Requirements for the rotating top of a drone's outrunner motor, 300 a year. Heights are from the face that rests on the upper bearing's shim (6 mm across); up is positive.

- Shaft: 4 mm, pressed in. A clip on it, 7 mm across, sits at +9 and holds this part down against thrust.
- Steel magnet ring: 46 outside, 43.8 bore, top edge at -1.5, bonded on. Its magnets reach up to -3.5 and in to 40.8 mm diameter.
- Fixed copper coils reach up to -0.9, out to 38 mm diameter.
- Propeller hub: seats at +9 on a face 18 mm across; two M3 screws 12 apart.
- 24 N upward thrust, 0.55 N m, 5,250 rpm; it must run true.
- The coils need cooling air; the motor is open and flies in dry weather.

Running true at 5,250 rpm decides the process. The bell is turned from 6061-T6, with the ring's spigot and the shaft hole cut in one chucking so that magnets and shaft share an axis.

Torque goes from the ring through the bell to the propeller and bypasses the shaft, so the 3.97 mm press hole only has to locate it. The ring is bonded on a 43.72 mm spigot, 1.7 mm long, under a shoulder. The drive force there is 0.55 N m / 21.9 mm = 25 N over about 190 mm², near 0.13 MPa, so a short spigot is enough. It ends 0.3 mm above the magnets.

The floor stays 0.9 mm above the coils. It is 2 mm thick at the rim and rises to 4 mm at the boss, where the magnets' side pull and any knock on the ring bend it most. Thrust doesn't bend it: that goes from the propeller screws through the boss to the clip. Six 10 mm holes on a 15 mm radius let air through. The 18 mm boss is 9 mm tall, which gives the propeller screws deep threads and the shaft a long fit.

The model, in CadQuery:

```python
"""Bell. z is up; the face on the shim, from which the brief counts heights, is at z = 38."""

import cadquery as cq

M3 = 3
STATOR_D = 40
AIR_GAP = 0.4
MAGNET_T = 1.5
CAN_D, CAN_Z = 46, (17.3, 36.5)
CAN_BORE = STATOR_D + 2 * (AIR_GAP + MAGNET_T)
GLUE = 0.08
BELL_FLOOR, BELL_TOP, BELL_CROWN, BELL_BROW, SPIGOT_Z, SPIGOT_BORE, BELL_VENTS = 38, 40, 42, 35, 34.8, 41, (6, 15, 10)
PROP_SEAT_D, PROP_SEAT_Z, PROP_SCREWS = 18, 47, 12  # propeller seat: two M3 at 12; the 4 mm shaft stands out of it as the pilot
SHAFT_HOLE = 3.97


def turned(*profile):
    """A solid of revolution about z, from (diameter, z) corners."""
    return (
        cq.Workplane("XZ")
        .polyline([(d / 2, z) for d, z in profile])
        .close()
        .revolve(360, (0, 0, 0), (0, 1, 0))
    )


spigot, (count, radius, d) = CAN_BORE - GLUE, BELL_VENTS
bell = turned(
    (SHAFT_HOLE, BELL_FLOOR + 0.3), (SHAFT_HOLE + 0.6, BELL_FLOOR), (SPIGOT_BORE, BELL_FLOOR), (SPIGOT_BORE, SPIGOT_Z),
    (spigot - 0.6, SPIGOT_Z), (spigot, SPIGOT_Z + 0.3), (spigot, CAN_Z[1]),
    (CAN_D, CAN_Z[1]), (CAN_D, BELL_TOP - 1.2), (CAN_D - 2.4, BELL_TOP), (BELL_BROW, BELL_TOP),
    (PROP_SEAT_D, BELL_CROWN), (PROP_SEAT_D, PROP_SEAT_Z - 0.3),
    (PROP_SEAT_D - 0.6, PROP_SEAT_Z), (SHAFT_HOLE, PROP_SEAT_Z),
)
vents = cq.Workplane("XY").polarArray(radius, 0, 360, count).circle(d / 2).extrude(PROP_SEAT_Z)
screws = (
    cq.Workplane("XY")
    .pushPoints([(0, -PROP_SCREWS / 2), (0, PROP_SCREWS / 2)])
    .circle(M3 / 2)
    .extrude(PROP_SEAT_Z)
)

result = bell.cut(vents).cut(screws)
```
